- Carries a small magnet on the end of a motor shaft, where a chip reads its angle.
- Datum: the shaft's last shoulder, 12 mm across. Beyond it stands a steel stub, 5.98 mm in diameter and 8 mm long.
- The stub has a flat, 0.5 mm deep, centred 4 mm from the datum, for an M3 x 4 set screw.
- Magnet: a disc 10 x 2.5 mm, magnetised across, glued. Its outer face must lie 12 mm from the datum and run true.
- Fixed parts round it leave a bore of about 20.8 mm.
- Up to 5000 rpm, about 100 °C, no load but its own mass.
- 30,000 a year.

The chip reads the field's direction, so the holder must be non-magnetic and keep the disc central. I turn it from brass C360.

Stub bore and magnet pocket are cut in one chucking, so they share an axis. The 6 mm bore has 0.02 mm of play on the stub, which shifts the magnet by 0.01 mm at most. The pocket is 10.1 mm wide, 0.05 mm a side for glue. The disc can settle against one side of it, so in all the magnet may stand 0.06 mm off the axis; such chips commonly allow about 0.25 mm.

The hub is 12 mm long and the pocket 2.5 mm deep, which brings the magnet's face flush at 12 mm. The pocket's floor lies 1.5 mm beyond the steel stub and keeps the steel that far from the magnet.

An outside diameter of 13 mm gives the M3 cross thread 3.5 mm of wall. The set screw, seated on the flat, ends level with the outside and can't catch on the parts round it.

CAD program (FreeCAD, mm):

```python
"""Encoder hub."""

import FreeCAD as App
import Part
from FreeCAD import Vector

STUB_D = 6
HUB_D = 13
HUB_L = 12
SET_SCREW_AT = 4
TARGET_D, TARGET_T, GLUE_GAP = 10, 2.5, 0.1


def half_section(*corners):
    """A face of (radius, z) corners, to be revolved about z."""
    points = [Vector(radius, 0, z) for radius, z in corners]
    return Part.Face(Part.makePolygon(points + points[:1]))


pocket = (TARGET_D + GLUE_GAP) / 2
hub = half_section(
    (STUB_D / 2 + 0.3, 0),
    (HUB_D / 2 - 0.3, 0),
    (HUB_D / 2, 0.3),
    (HUB_D / 2, HUB_L - 0.3),
    (HUB_D / 2 - 0.3, HUB_L),
    (pocket + 0.3, HUB_L),
    (pocket, HUB_L - 0.3),
    (pocket, HUB_L - TARGET_T),
    (STUB_D / 2, HUB_L - TARGET_T),
    (STUB_D / 2, 0.3),
).revolve(Vector(0, 0, 0), Vector(0, 0, 1), 360)
hub = hub.cut(Part.makeCylinder(1.5, HUB_D, Vector(0, 0, SET_SCREW_AT), Vector(1, 0, 0)))  # M3

result = hub
Part.show(result)
```
